Removable tank for 20 L of chalky, alkaline paint on a spraying drone; 3,000 a year. Heights are from the ground; other positions from the rotors' centre.
- Lifts out upward by hand, full (200 N). Height limit 555 mm.
- Frame opening: 110 mm to each side, 132 ahead, 60 behind. Decks' top at 309 mm, with 3 mm rubber pads 118 mm out, 98 ahead and 24 behind.
- An M8 thumb screw comes in from each side, 30 mm ahead, 277 mm high.
- A hood ends 247 mm ahead; a battery slides down 139 mm behind.
- Rotor discs of 508 mm radius turn 420 to 430 mm high, about points 555 mm out and 548 ahead.
- Weld-on fittings: a 100 mm threaded filler ring; in the floor, an outlet and a level sensor for 25 mm holes, reaching 28 mm down.

The frame's opening is too small for 20 L, so the tank spreads above it: a waist of 216 × 188 mm hangs through the frame to 56 mm above the ground, and shoulders 350 mm wide rest on the pads.

HDPE resists the paint and takes welded fittings. Rotomoulding makes the body, the hollow handle and the neck in one piece with a 3 mm wall, from a mould that 3,000 a year can pay for. The neck's mouth is routed and the ports are drilled afterwards.

The front corners are cut off at an angle; a square corner would stand inside the rotor discs. The cut one clears them by 16 mm. The floor falls 18 mm toward the back, where the outlet is.

Each thumb screw enters a blind pocket, 13 mm wide and 12 mm deep, so neither pierces the wall. The handle's top is at 547 mm, and the underside of its grip at 521 mm. A glove needs about 50 mm under the grip, and a tank that rose to 493 mm there would leave only 28 mm. So the tank's top is flat at 470 mm: the hole is 116 mm wide and 51 mm high, and the tank still holds about 23 L. The neck leans back by 45° for pouring, and stays clear of the battery.

The model, in build123d:

```python
"""Tank."""

import functools
from math import atan2, degrees, radians, tan
from build123d import *
from build123d.topology import topo_explore_connected_faces

CUT = Mode.SUBTRACT
SIDES = (1, -1)
MOULD_DRAFT = 1
AXIS_Z = 277
DECK_GAP, DECK_T = 56, 4
DECK_HIGH = AXIS_Z + DECK_GAP / 2
DECK_Z = DECK_HIGH + DECK_T
BEAM_Y = -30
TANK_WALL, TANK_R, TANK_HALF, TANK_FRONT, TANK_BACK, TANK_TOP = 3, 10, 175, -244, 95, 470
WAIST_HALF, WAIST_FRONT, WAIST_BACK, SUMP_ZS = 108, -130, 58, (74, 56)
HANDLE_EDGE, HANDLE_HALF, HANDLE_TAPER = [(-236, 425), (30, 425), (30, 489), (-40, 547), (-166, 547), (-236, 449)], 17, 5
HAND_HOLE, HAND_HOLE_AT = (116, 62), (-100, 490)  # the tank's top closes the lowest 11, which leaves 51 for a gloved hand
NECK_AT = (0, 40, 455)
NECK_TILT = 45
NECK_D = 100
NECK_WELD = 42
NECK_MOUTH = 78
TANK_PAD = (12, 44, 3)
TANK_UNDER = DECK_Z + TANK_PAD[2]
TANK_POCKET = (13, 12)
OUTLET_AT = (0, 26)
LEVEL_AT = (-60, 5)
OUTLET_D = 25


def lean(height, draft):
    return abs(height) * tan(radians(draft))


def outline(points, r=0):
    with BuildSketch() as sketch:
        Polygon(*points, align=None)
        if r:
            fillet(sketch.vertices(), r)
    return sketch.sketch


def turned(points):
    """A solid of revolution about z from (radius, z) points."""
    with BuildPart() as p:
        revolve(Plane.XZ * outline(points), Axis.Z)
    return p.part


def peg(d, z0, z1, draft=0):
    """A round boss or core pin, d across at z0 and narrowing toward z1."""
    return turned([(0, z0), (d / 2, z0), (d / 2 - lean(z1 - z0, draft), z1), (0, z1)])


def faceted(facets, inset=0, r=0, mirrored=(-1, 1, 1)):
    """A convex body behind facets (point, outward normal) and their mirror images, each set back by inset; r rounds its edges."""
    flipped = [tuple(tuple(m * v for m, v in zip(mirrored, part)) for part in facet) for facet in facets]
    with BuildPart() as p:
        Box(1500, 1500, 1500)
        for point, normal in facets + [f for f, g in zip(flipped, facets) if f[1] != g[1]]:
            split(bisect_by=Plane(point, z_dir=normal).offset(-max(r, inset)), keep=Keep.BOTTOM)
        if r > inset:
            offset(amount=r - inset, kind=Kind.ARC)
    return p.part


def creases(body):
    """The edges at which a body's faces meet at an angle."""

    def bend(edge):
        normals = [Face(face).normal_at(edge @ 0.5) for face in topo_explore_connected_faces(edge, body)]
        return normals[0].get_angle(normals[-1])

    return [edge for edge in body.edges() if edge.length > 0.01 and bend(edge) > 3]


NECK = Location(NECK_AT, (-NECK_TILT, 0, 0))
SUMP_SLOPE = degrees(atan2(SUMP_ZS[0] - SUMP_ZS[1], WAIST_BACK - WAIST_FRONT))
OUTLET, LEVEL_PORT = (Location((x, y, SUMP_ZS[1] + lean(WAIST_BACK - y, SUMP_SLOPE)), (180 - SUMP_SLOPE, 0, 0)) for x, y in (OUTLET_AT, LEVEL_AT))


@functools.cache
def tank_body(inset=0):
    """A waist that drops through the frame, wide shoulders that rest on the decks, the handle and the filler neck."""
    front, cheek = ((0, TANK_FRONT, 0), (0, -1, 0)), ((85, TANK_FRONT, 0), (57, -90, 0))
    brow, nape = ((0, TANK_FRONT, 445), (0, -48, 84)), ((0, TANK_BACK, 418), (0, 1, 1))
    shoulders = [front, cheek, brow, nape, ((0, TANK_BACK, 0), (0, 1, 0)), ((TANK_HALF, 0, 0), (1, 0, 0)), ((TANK_HALF, 25, 0), (1, 1, 0)), ((114, 0, 460), (1, 0, 3)),
                 ((TANK_HALF, 0, 354), (1, 0, -1)), ((0, 0, TANK_UNDER), (0, 0, -1)), ((0, TANK_FRONT, 340), (0, -1, -3)), ((0, TANK_BACK, 350), (0, 1, -1)), ((0, 0, TANK_TOP), (0, 0, 1))]
    waist = [((WAIST_HALF, 0, 0), (1, 0, 0)), ((0, WAIST_FRONT, 0), (0, -1, 0)), ((0, WAIST_BACK, 0), (0, 1, 0)), ((0, 0, 360), (0, 0, 1)),
             ((0, WAIST_FRONT, SUMP_ZS[0]), (0, SUMP_ZS[1] - SUMP_ZS[0], WAIST_FRONT - WAIST_BACK))]
    with BuildPart() as p:
        with BuildSketch(Plane.YZ):
            add(outline(HANDLE_EDGE, 14))
            if inset:
                offset(amount=-inset)
            with Locations(HAND_HOLE_AT):
                SlotOverall(*(v + 2 * inset for v in HAND_HOLE), mode=CUT)
        extrude(amount=TANK_HALF, both=True)
        for s in SIDES:
            split(bisect_by=Plane((s * HANDLE_HALF, 0, HANDLE_EDGE[3][1]), z_dir=(s, 0, lean(1, HANDLE_TAPER))).offset(-inset), keep=Keep.BOTTOM)
        fillet([edge for edge in p.edges() if abs(edge.center().X) > 1], TANK_R - inset)
        add([faceted(shoulders, inset, TANK_R), faceted(waist, inset, TANK_R)])
        neck = peg(NECK_D - 2 * inset, -45, NECK_WELD - inset)  # its root stays below the tank's top
        add(NECK * neck.fillet(7 - inset, neck.edges().group_by(Axis.Z)[-1]))
        fillet(creases(p.part), 3 + inset)
        pocket = peg(TANK_POCKET[0] + 2 * inset, WAIST_HALF + 1, WAIST_HALF - TANK_POCKET[1] - inset, MOULD_DRAFT)
        add([Pos(0, BEAM_Y, AXIS_Z) * Rot(0, s * 90, 0) * pocket.fillet(2 + inset, pocket.edges().group_by(Axis.Z)[0]) for s in SIDES], mode=CUT)
        fillet([edge for edge in creases(p.part) if edge.center().Z < DECK_HIGH], 6 - inset)
    return p.part


with BuildPart() as p:
    add(tank_body())
    add([tank_body(TANK_WALL), NECK * peg(NECK_MOUTH, NECK_WELD - 5, NECK_WELD + 1)], mode=CUT)
    with Locations(OUTLET, LEVEL_PORT):
        add(peg(OUTLET_D, -5, 1), mode=CUT)

result = p.part
```
